This is the left arm of a walking toy robot. It is turned by hand at the shoulder and must stay where it is put while the toy walks.

The datum is the shoulder axis at the outside of the body's flank. The hole there is split by a vertical seam, from which the flank falls away by 3° to the front and to the rear. The hole's front half is 8.6 mm in diameter, its rear half 9.4 mm. The two sheets overlap, and the inner one ends 0.75 mm below the datum at the seam and 1.0 mm below it at the hole's rear edge. The arm is laid into the front half before the rear half closes on it.

A 2 mm square winding shaft sticks out of the flank 23 mm below the axis and 3.6 mm ahead of it. It carries a flat key, 21 mm across, which turns with it and begins some 9 mm off the flank. The arm may stop against the shaft, but must clear the key and reach down, forwards and up. Keep within 60 mm of the axis and 14 mm of the flank. We need 200,000 a year.

Friction in the shoulder hole has to outdo the arm's own weight, some 3.5 g at 20 mm, or 0.7 N·mm. Four fingers moulded in one piece with the arm do this without a spring or screw.

The fingers hang from the drum's cap, about 12 mm long and 1.4 mm thick, and measure 9.4 mm across where they pass the sheets. The hole averages 9.0 mm, so each is pressed in by about 0.2 mm and pushes back with roughly 1 N. Even two of them at 0.3 friction and 4.5 mm radius give about 3 N·mm. Barbs of 0.5 mm hook behind the inner sheet with 0.3 mm to spare at the seam, but only 0.05 mm at the hole's rear edge, where the flank has fallen away by 0.25 mm. The arm stands 0.2 mm off the flank and can settle by that much if the sheets lie deeper.

ABS is springy enough and moulds the rivets and straps for nothing. Four windows in the drum let the mould form the barbs without slides. Walls are 1.3 mm, and the arm is hollow and open toward the body. The hand ends 53 mm from the axis. The drum stays beside the key and the elbow passes under it, each with about 1 mm to spare.

CAD program (build123d, mm):

```python
"""Left arm. The origin is on the shoulder axis, 0.2 mm outside the flank; x points to the robot's rear, y up along the flank and z away from the body."""

import functools
import math
from build123d import *

TIN = 0.25  # tinplate
NEST = TIN + 0.25  # from the outside of the outer sheet to the outside of the inner one, at the seam
ARM_GAP = 0.2
DRUM_D, DRUM_H, CAP_D, CAP_H = 23, 8.4, 21, 11.2
DISH_D, DISH_DEPTH, BUTTON_D = 15.4, 0.7, 7.8
UPPER_ARM, UPPER_ARM_BACK, FOREARM, FOREARM_AHEAD = 22.5, 40.5, 21.3, 9
LIMB_W, LIMB_H, ELBOW_D, ELBOW_H = (16, 14, 13), 5.8, 13.2, 8.2
STRAPS = {-90: [(8.5, 18), (2.5, 15.5)], 90: [(8.5, 21), (6, 20.5)]}  # along the front and rear edges of upper arm and forearm
HAND_W, HAND_L, HAND_H, WRIST = 16.4, 17.8, 7.8, 4.5
CLAW_SLIT = (2.8, 8)
ARM_WALL, FINGER_W = 1.3, 4
SHOULDER_HOLE = 9
FINGER_T, FINGER_TAPER, FINGER_GRIP, BARB = 1.4, 3, 0.2, 0.5
RIVET_D = 1
RIVET_H = 0.3


def polar(r, degrees, at=(0, 0)):
    return Vector(at) + Vector(r, 0).rotate(Axis.Z, degrees)


def tan(degrees):
    return math.tan(math.radians(degrees))


def heading(v):
    return math.degrees(math.atan2(v.Y, v.X))


ELBOW = polar(UPPER_ARM, UPPER_ARM_BACK - 90)
HAND = Location(polar(FOREARM, -90 - FOREARM_AHEAD, ELBOW), -FOREARM_AHEAD)


def rivet():
    """A moulded rivet head, on a short shank that sinks into its face."""
    with BuildPart() as head:
        with BuildSketch(Plane.XZ):
            with BuildLine():
                Polyline((0, RIVET_H), (0, -0.3), (RIVET_D / 2 + 0.1, -0.3), (RIVET_D / 2 - 0.05, 0.08))
                TangentArc((0, RIVET_H), (RIVET_D / 2 - 0.05, 0.08), tangent=(1, 0))
            make_face()
        revolve(axis=Axis.Z)
    return head.part


def limb_edge(turn, inset):
    """The front (-90) or rear (90) edge of the limb at shoulder, elbow and wrist."""
    upper, fore = UPPER_ARM_BACK - 90, -90 - FOREARM_AHEAD
    mitre = 1 / math.cos(math.radians(upper - fore) / 2)
    stations = [((0, 0), upper, 1), (ELBOW, (upper + fore) / 2, mitre), (HAND.position, fore, 1)]
    return [polar((width / 2 - inset) * stretch, way + turn, at) for width, (at, way, stretch) in zip(LIMB_W, stations)]


def hand_outline(inset):
    with BuildSketch() as hand:
        with BuildLine():
            r, tip = HAND_W / 2, WRIST - HAND_L
            ThreePointArc((-r, tip + r), (0, tip), (r, tip + r))
            Line((r, tip + r), (r - 0.6, WRIST - 2.2))
            ThreePointArc((r - 0.6, WRIST - 2.2), (0, WRIST), (0.6 - r, WRIST - 2.2))
            Line((0.6 - r, WRIST - 2.2), (-r, tip + r))
        make_face()
        fillet(hand.vertices().group_by(Axis.Y)[-1], 2.2)
        if inset:
            offset(amount=-inset)
    return hand.sketch


def arm_form(inset):
    """Drum, limb and hand as one solid. With the wall as inset it is the room inside."""
    with BuildPart() as form:
        with BuildSketch() as limb:
            Polygon(*limb_edge(-90, inset), *limb_edge(90, inset)[::-1], align=None)
            fillet(limb.vertices().sort_by(Axis.X)[-1], LIMB_W[1] / 2 - inset)
        extrude(amount=LIMB_H - inset, taper=1.5)
        if inset:
            fillet(form.faces().sort_by(Axis.Z)[-1].edges(), 0.4)
        with BuildSketch():
            add(hand_outline(inset).moved(HAND))
        extrude(amount=HAND_H - inset, taper=1.5)
        fillet(form.faces().sort_by(Axis.Z)[-1].edges(), 0.3 if inset else 0.5)
        with BuildSketch(Plane.XZ) as drum:
            if inset:
                r = DRUM_D / 2 - inset
                Polygon((0, 0), (r, 0), (r - 0.3, DRUM_H - inset), (r - 2, CAP_H - DISH_DEPTH - inset), (0, CAP_H - DISH_DEPTH - inset), align=None)
            else:
                Polygon((0, 0), (DRUM_D / 2, 0), (DRUM_D / 2 - 0.3, DRUM_H), (CAP_D / 2, DRUM_H), (CAP_D / 2 - 0.1, CAP_H), (DISH_D / 2, CAP_H),
                        (DISH_D / 2 - 0.1, CAP_H - DISH_DEPTH), (BUTTON_D / 2, CAP_H - DISH_DEPTH), (BUTTON_D / 2 - 0.6, CAP_H - 0.2), (0, CAP_H - 0.2), align=None)
                fillet(drum.vertices().group_by(Axis.Y)[-1].sort_by(Axis.X)[-1], 2)
                fillet(drum.vertices().group_by(Axis.X)[-2], 0.5)
        revolve(axis=Axis.Z)
        with BuildSketch(Plane(ELBOW, (1, 0, 0), (0, -1, 0))):
            with BuildLine():
                r, top = ELBOW_D / 2 - inset, ELBOW_H - inset
                Polyline((0, top), (0, 3), (r, 3), (r - 0.15, top - 1.1))
                TangentArc((0, top), (r - 0.15, top - 1.1), tangent=(1, 0))
            make_face()
        revolve(axis=Axis(ELBOW, (0, 0, 1)))
    return form.part


CATCH_Z = -ARM_GAP - NEST - TIN - 0.3  # the barbs' catching face, behind both shells


def finger_r(z):
    """The snap fingers flare toward their barbs. They are drawn free; the shoulder hole presses them in, and their friction keeps the arm's pose."""
    return SHOULDER_HOLE / 2 + FINGER_GRIP - (z + ARM_GAP + NEST + TIN) * tan(FINGER_TAPER)


def finger_cross():
    """The tapered cross in which the fingers and their windows lie."""
    with BuildPart() as cross:
        with BuildSketch(Plane.XY.offset(CAP_H + 0.5)):
            Rectangle(DISH_D - 0.6, FINGER_W)
            Rectangle(FINGER_W, DISH_D - 0.6)
        extrude(amount=-CAP_H - 4, taper=FINGER_TAPER)
    return cross.part


def finger_windows():
    """The mould forms the barbs through these four openings in the drum."""
    top = CAP_H + 0.5
    with BuildPart() as windows:
        with BuildSketch(Plane.XZ):
            Polygon((finger_r(CATCH_Z), CATCH_Z), (DISH_D, CATCH_Z), (DISH_D, top), (finger_r(top), top), align=None)
        revolve(axis=Axis.Z)
        add(finger_cross(), mode=Mode.INTERSECT)
    return windows.part


@functools.cache
def make_left_arm():
    root, tip = CAP_H - DISH_DEPTH - ARM_WALL / 2, CATCH_Z - 1.8
    with BuildPart() as fingers:
        with BuildSketch(Plane.XZ):
            barb = finger_r(CATCH_Z) + BARB
            Polygon((finger_r(tip) - FINGER_T, tip), (barb - BARB - FINGER_GRIP - 0.15, tip), (barb - 0.02, CATCH_Z - 0.5), (barb, CATCH_Z), (finger_r(CATCH_Z), CATCH_Z),
                    (finger_r(root), root), (finger_r(root) - FINGER_T, root), align=None)
        revolve(axis=Axis.Z)
        add(finger_cross(), mode=Mode.INTERSECT)
    with BuildPart() as arm:
        add(arm_form(0))
        for turn, spans in STRAPS.items():  # a riveted strap along each edge
            edge = limb_edge(turn, 1.15)
            for a, b, (first, last) in zip(edge, edge[1:], spans):
                strap = Location(a + Vector(0, 0, LIMB_H), heading(b - a))
                with BuildSketch(Plane(strap * Pos((first + last) / 2, 0, -0.2))):
                    Rectangle(last - first + 2, 1.6)
                extrude(amount=0.5, taper=10)
                with Locations([strap * Pos(first + 0.8 + 1.8 * k, 0, 0.3) for k in range(int((last - first) / 1.8))]):
                    add(rivet())
        with BuildSketch(Plane(HAND * Pos(0, 0, HAND_H))):
            add(hand_outline(0.9))
            with Locations((0, WRIST - HAND_L)):
                SlotCenterToCenter(2 * CLAW_SLIT[1], CLAW_SLIT[0], rotation=90, mode=Mode.SUBTRACT)
        extrude(amount=0.7, taper=10)
        with Locations(HAND * Pos(0, 0, HAND_H + 0.7)):
            add(scale(rivet(), 2.6, mode=Mode.PRIVATE))
        add(arm_form(ARM_WALL), mode=Mode.SUBTRACT)
        add(finger_windows(), mode=Mode.SUBTRACT)
        add(fingers.part)
    return arm.part


result = make_left_arm()
```
